At the end of each drone arm two motors sit back to back, one above and one below. Design the piece that joins them to the arm.

Take the point where arm axis and pod axis cross as datum.
- Arm tube: 49.9 across, reaching 38 past the datum, with a 55 mm shoulder 36 before it. It will be bonded, and a 6 mm spring pin, 75 long, crosses it level at the datum.
- Motors: seats 68 above and 68 below. Both outward axes lean 4° about the arm, toward the same side. Four M5 screws on a 72 circle reach 8 deep. Each motor's rim has an 82.5 recess, 2 deep, that locates it. In its middle the shaft's retainer, 19 across, and its screw turn with the rotor and stand 7 past the seat; a 5 mm drain opens 25 from the axis.
- A cover with an 82.3 bore slides over it, held by M3 screws from both sides, 53 above and below.

Half the arms need the lean the other way. Each motor lifts 278 N and twists with 18 N·m. Spray and motor heat reach it. We build 160 a year.

Thrust and torque must pass from two round seats into one cross tube. A short turned cylinder does that: 72 outside and 62 inside, in 6061-T6, anodised.

Both ends thicken to 82 mm flanges with a 10 mm wall. That gives the M5 threads metal on either side and fits the motors' recesses. The threads are 13 deep.

The seats are milled at 4°, so the piece is slightly wedge-shaped. Turned over about the arm, it gives the opposite lean, and one part serves all arms.

A 50 mm cross bore passes through both walls. The tube's shoulder stops against the outside, adhesive fills the 0.05 a side, and the 6 mm pin locks the joint if the bond fails. M3 holes at 53 above and below go into the thick flanges, between the motor threads.

The open bore gives the turning shaft ends room, keeps the motors' drains clear and saves weight.

CAD program (FreeCAD, mm):

```python
"""Pod core. Turned over about the arm, it gives the cant of the other hand."""

import math

import FreeCAD as App
import Part
from FreeCAD import Vector

CANT = 4  # both motors' outward axes lean toward -Y; with the piece turned over, toward +Y
SPIGOT_D = 50
POD_PIN = (6, 75)
CORE_D, CORE_BORE, CORE_FLANGE_D, CORE_FLANGE_AT, SEAT_Z, POD_SCREW_Z = 72, 62, 82, 46, 68, 53
MOTOR_PCD = 72  # four M5
MOTOR_D = 152

X, Y, Z = Vector(1, 0, 0), Vector(0, 1, 0), Vector(0, 0, 1)


def motor_seat(up, hand=1):
    """A motor's place on its pod."""
    return App.Placement(Vector(0, 0, up * SEAT_Z), App.Rotation(X, up * hand * CANT + 90 * (1 - up)))


core = Part.makeCylinder(CORE_D / 2, 2 * CORE_FLANGE_AT, Vector(0, 0, -CORE_FLANGE_AT))
flanges = [
    Part.makeCylinder(CORE_FLANGE_D / 2, SEAT_Z + 4 - CORE_FLANGE_AT, Z * (up * CORE_FLANGE_AT), Z * up)
    for up in (1, -1)
]
core = core.multiFuse(flanges).removeSplitter()
core = core.cut(Part.makeCylinder(CORE_BORE / 2, 4 * SEAT_Z, Vector(0, 0, -2 * SEAT_Z)))

for up in (1, -1):
    seat = motor_seat(up).toMatrix()
    motor = Part.makeBox(MOTOR_D, MOTOR_D, 20, Vector(-MOTOR_D / 2, -MOTOR_D / 2, 0))
    core = core.cut(motor.transformed(seat))
    for angle in (45, 135, 225, 315):
        a = math.radians(angle)
        foot = Vector(MOTOR_PCD / 2 * math.cos(a), MOTOR_PCD / 2 * math.sin(a), -13)
        core = core.cut(Part.makeCylinder(2.5, 2 * 13, foot).transformed(seat))

core = core.cut(Part.makeCylinder(SPIGOT_D / 2, MOTOR_D, Vector(-MOTOR_D / 2, 0, 0), X))
core = core.cut(Part.makeCylinder(POD_PIN[0] / 2, MOTOR_D, Vector(0, -MOTOR_D / 2, 0), Y))
for z in (POD_SCREW_Z, -POD_SCREW_Z):
    core = core.cut(Part.makeCylinder(1.5, MOTOR_D, Vector(0, -MOTOR_D / 2, z), Y))

result = core
Part.show(result)
```
